This gate slides along x to shut a wafer slit, x ±25, y ±168. Origin: slit centre on the valve's lower face; positions are for shut.
- Seats: upright walls at x 26 (floor z 21.5) and x −28 (floor z 13.5), sloping 45° from y ±210 to x 0. Gate metal stays 3 mm off; a moulded bead stands 4 mm off the gate, at z 29 and 18.5.
- Shafts: 10 mm stubs, 22 long, from shoulders at x −50, y ±42, z 30. Clamps 15 wide press on them at z 34.3, with M5 at x −42.5, y ±32.
- Slots in PEEK keepers at y 0, ±155 carry pressure load: z 33.6 to 37.4, 40 long, x 25 to 28.
- It opens 54 mm toward −x, under a window x −92 to 40, 520 long, corners R32. Behind the window, a throat z 15 to 45, y ±57, ends R15, lets shafts and lugs through.

Load 3,000 N, up or down. High vacuum, no trapped gas, 120 °C. 300 a year.

Two seat levels ask for two front faces. A plate from z 23 to 37 carries the upper one, and a rib down to z 14.5 the lower one, each 3 mm back from its wall. That leaves 1.5 and 1.0 mm above the floors.

Three tabs, 3 mm thick and about 26 mm long near the tip, reach 2 mm into the slots with 0.4 mm of play above and below, so they bear before any metal touches. Between slots the 14 mm plate, 60 mm wide, sags only about 0.05 mm under its share of 3,000 N.

Open, bead and tabs stand 2 mm clear of the slit, and the back edge stops 1 mm short of the window's edge. Only two lugs go further back, to meet the shafts. Their sockets are vented upward through 2 mm holes.

I mill it from 6061-T6 plate on five axes, because the 1 mm deep root groove for the bead winds over both levels.

The part in FreeCAD (millimetres):

```python
"""Gate."""

import math

import FreeCAD as App
import Part
from FreeCAD import Vector

SIDES = (1, -1)

BODY_H = 60
WINDOW_R = 32
SLIT_W = 50
AXIS_Z = BODY_H / 2
CORNER_R = 3
SEAT_X = 26
SEAT_Y = 210
SEAT_SLOPE = 45
SEAT_R = 10
STEP_X = SLIT_W / 2 + 3  # the lower seat is a wall beside the slit
GAP, SQUEEZE = 3, 1  # metal never meets metal, which would shed particles; the bead gives 20% of its height
BEAD, BEAD_ROOT, CREST_W, CREST_H = 5, 1, 0.6, 0.2  # a wedge of 55 Shore A, which pushes back with 2.4 N a mm
GATE_X0, GATE_L, GATE_TOP = -37, 514, 37
PLATE_Z, RIB_Z, LUG_Z = 23, 14.5, 21.5  # undersides
BEAD_Z, BEAD_TURN_Y = {1: 29, -1: 18.5}, 246  # the seal's two runs, and where they turn into each other
SHAFT_Y, LUG_X, LUG_Y, LUG_R = 42, -50, (22, 51), 4
STUB_D = 10
STUB_L = 22
NOTCH = 0.7
VENT_D = 2
CLAMP_W = 15
HEEL_H = 0.8
CLAMP_Z = AXIS_Z + STUB_D / 2 - NOTCH
CLAMPS = [(LUG_X + CLAMP_W / 2, s * (SHAFT_Y - 10)) for s in SIDES]
KEEPER_PITCH = 155
TAB_OUT = 4
TAB_L = 26
TAB_Z = 34
KEEPERS = [k * KEEPER_PITCH for k in (-1, 0, 1)]


def rect(x0, x1, y0, y1, r=0):
    """Corners (x, y, radius) of a rectangle, anticlockwise."""
    (x0, x1), (y0, y1) = sorted((x0, x1)), sorted((y0, y1))
    return [(x0, y0, r), (x1, y0, r), (x1, y1, r), (x0, y1, r)]


def both_ends(half):
    """Completes the corners of the +y half by their mirror image."""
    return [(x, -y, r) for x, y, r in reversed(half)] + half


def seat(side, gap, end, r=0):
    """Half of the upper (+1) or lower (-1) seat line, set back by gap, out to y = end."""
    shift = -side * gap * math.tan(math.radians(SEAT_SLOPE / 2))
    x = SEAT_X if side > 0 else -STEP_X
    run = abs(x) / math.tan(math.radians(SEAT_SLOPE))
    return [(x - gap, SEAT_Y + shift, SEAT_R - side * gap), (-gap, SEAT_Y + run + shift, SEAT_R + side * gap), (-gap, end, r)]


GATE_BACK = [(GATE_X0, GATE_L / 2, WINDOW_R - 2)]
LUG = [(GATE_X0, LUG_Y[1], LUG_R), (LUG_X, LUG_Y[1], 0), (LUG_X, LUG_Y[0], 0), (GATE_X0, LUG_Y[0], LUG_R)]
GATE_PLATE, GATE_RIB = (both_ends(seat(s, GAP, GATE_L / 2) + GATE_BACK + LUG) for s in SIDES)
TABS = [(SEAT_X - GAP + out, y + s * (TAB_L / 2 + TAB_OUT - out), LUG_R)
        for y in KEEPERS for s, out in ((-1, 0), (-1, TAB_OUT), (1, TAB_OUT), (1, 0))]
GATE_FACE = GATE_PLATE[: len(GATE_PLATE) // 2] + TABS + GATE_PLATE[len(GATE_PLATE) // 2:]
CLAMP_SEATS = [rect(LUG_X - 5, LUG_X + CLAMP_W + 0.2, s * (LUG_Y[0] - 5), s * (LUG_Y[1] + 5), CORNER_R) for s in SIDES]


def outline(corners, z, closed=True):
    """A wire at height z through the corners, each rounded by its radius."""
    points = [Vector(x, y, z) for x, y, _ in corners]
    count = len(points)
    bends = []
    for i, (_, _, r) in enumerate(corners):
        p = points[i]
        if not r:
            bends.append((p, None, p))
            continue
        a = (points[i - 1] - p).normalize()
        b = (points[(i + 1) % count] - p).normalize()
        half = a.getAngle(b) / 2
        trim = r / math.tan(half)
        middle = p + (a + b).normalize() * (r / math.sin(half) - r)
        bends.append((p + a * trim, middle, p + b * trim))
    edges = []
    for i, (start, middle, end) in enumerate(bends):
        if middle is not None:
            edges.append(Part.Arc(start, middle, end).toShape())
        if closed or i < count - 1:
            edges.append(Part.LineSegment(end, bends[(i + 1) % count][0]).toShape())
    return Part.Wire(edges)


def layer(corners, z0, z1):
    """Extrudes an outline from z0 to z1."""
    return Part.Face(outline(corners, z0)).extrude(Vector(0, 0, z1 - z0))


def make_gate_seal():
    """One loop: a run along each seat line, and a half turn at each end that joins the two. It is drawn unsqueezed."""
    tip, shoulder = GAP + SQUEEZE, GAP + SQUEEZE - CREST_H
    root_low, root_high = Vector(0, 0, -BEAD / 2), Vector(0, 0, BEAD / 2)
    crest_low, crest_high = Vector(shoulder, 0, -CREST_W / 2), Vector(shoulder, 0, CREST_W / 2)
    bead = Part.Wire([
        Part.Arc(root_low, Vector(-BEAD_ROOT, 0, 0), root_high).toShape(),
        Part.LineSegment(root_high, crest_high).toShape(),
        Part.Arc(crest_high, Vector(tip, 0, 0), crest_low).toShape(),
        Part.LineSegment(crest_low, root_low).toShape(),
    ])
    parts = []
    for side in SIDES:
        run = outline(both_ends(seat(side, GAP, BEAD_TURN_Y)), BEAD_Z[side], closed=False)
        profile = bead.translated(Vector(-GAP, -BEAD_TURN_Y, BEAD_Z[side]))
        parts.append(run.makePipeShell([profile], True, False))
    for side in SIDES:
        profile = Part.Face(bead.translated(Vector(-GAP, side * BEAD_TURN_Y, BEAD_Z[1])))
        centre = Vector(0, side * BEAD_TURN_Y, (BEAD_Z[1] + BEAD_Z[-1]) / 2)
        parts.append(profile.revolve(centre, Vector(-side, 0, 0), 180))
    return parts[0].multiFuse(parts[1:])


gate = layer(GATE_FACE, TAB_Z, GATE_TOP)
gate = gate.fuse(layer(GATE_PLATE, PLATE_Z, TAB_Z))
gate = gate.fuse(layer(GATE_RIB, RIB_Z, PLATE_Z)).removeSplitter()

# the lugs pass into the throat
gate = gate.cut(Part.makeBox(GATE_X0 - LUG_X, GATE_L, LUG_Z - RIB_Z, Vector(LUG_X, -GATE_L / 2, RIB_Z)))
for corners in CLAMP_SEATS:
    gate = gate.cut(layer(corners, CLAMP_Z - HEEL_H, GATE_TOP))

for s in SIDES:
    stub_seat = Part.makeCylinder(STUB_D / 2, STUB_L + 1, Vector(LUG_X, s * SHAFT_Y, AXIS_Z), Vector(1, 0, 0))
    gate = gate.cut(stub_seat)
    # open to the window side only
    stub_vent = Part.makeCylinder(VENT_D / 2, GATE_TOP - AXIS_Z, Vector(LUG_X + STUB_L - 0.5, s * SHAFT_Y, AXIS_Z))
    gate = gate.cut(stub_vent)
for x, y in CLAMPS:
    gate = gate.cut(Part.makeCylinder(5 / 2, CLAMP_Z - LUG_Z, Vector(x, y, LUG_Z)))

gate = gate.cut(make_gate_seal())

result = gate.removeSplitter()
Part.show(result)
```
